A drone's propeller has two folding blades, each turning on a steel bush. The bushes are fixed in a saddle below; we need the part that holds their upper ends.

From the shaft's axis, the bushes stand at x = ±26 mm. They are 8 mm outside, rise 1.2 mm above the seating plane and take an M4 bolt each from above. The saddle's middle block, 24 mm long and 25 mm wide, ends in the same plane and supports the part.

At 5,500 rpm each blade pulls outward with 1,560 N, and about half of that reaches the upper end of its bush. Four M3 socket screws, with 5.5 mm heads, fix the saddle to the motor on a 22 mm circle, at 45° to the x axis. They must go in and out with this part in place, so that the propeller comes off whole. Outdoor use, 800 a year.

The two blades pull in opposite directions, so this part is a tie between two bushes. A flat strip does that: 2.5 mm aluminium 6061-T6, laser-cut, then milled for the bush seats and anodised.

It is 73 × 25 mm with round ends. Each bush enters an 8.1 mm seat, 1.2 mm deep, so the seat's wall takes the pull and the bolt in its 4.2 mm hole only clamps.

Four 6 mm holes let the 5.5 mm screw heads through, and there is a 9 mm hole at the centre. The weakest section zigzags from edge to edge through two of the 6 mm holes and the centre one. By the rule for staggered holes, each of its two slanting steps, 7.78 mm along and 7.78 mm across, gives back 7.78² / (4 × 7.78) = 1.94 mm of width. That leaves (25 − 6 − 9 − 6 + 2 × 1.94) × 2.5 = 19.7 mm². Half a blade's pull, 780 N, gives 40 MPa there on average, and the whole pull would give 79 MPa. Both are low for this alloy, which leaves room for the stress at the hole edges.

The model, in OpenSCAD:

```openscad
// Hub plate. The hub screws go in through it, so that the propeller comes off in one piece.

$fn = 96;

HUB_L = 77;
HUB_W = 25;
HUB_PLATE_T = 2.5;
HUB_PCD = 22;
HUB_HEAD_ROOM = 6;
BLADE_PIVOT = 26;
BUSH_D = 8;
BUSH_PILOT = 1.2;
PILOT_BORE = BUSH_D + 0.1;
eps = 0.01;

function pair(x, y) = [[x, y], [-x, y]];

function circle_of(radius, count, start = 0) =
    [for (k = [0 : count - 1]) let (a = start + 360 * k / count) radius * [cos(a), sin(a)]];

HUB_SCREWS = circle_of(HUB_PCD / 2, 4, 45);

// Cylinders at points of the XY plane, from low to high.
module rounds(points, d, low, high) {
    for (p = points)
        translate([p[0], p[1], low])
            cylinder(d = d, h = high - low);
}

module slot(length, width) {
    hull()
        for (p = pair((length - width) / 2, 0))
            translate(p)
                circle(d = width);
}

difference() {
    linear_extrude(HUB_PLATE_T)
        slot(HUB_L - 4, HUB_W);
    rounds(pair(BLADE_PIVOT, 0), 4.2, -eps, HUB_PLATE_T + eps);
    rounds(pair(BLADE_PIVOT, 0), PILOT_BORE, -eps, BUSH_PILOT);
    rounds(HUB_SCREWS, HUB_HEAD_ROOM, -eps, HUB_PLATE_T + eps);
    rounds([[0, 0]], 9, -eps, HUB_PLATE_T + eps);
}
```
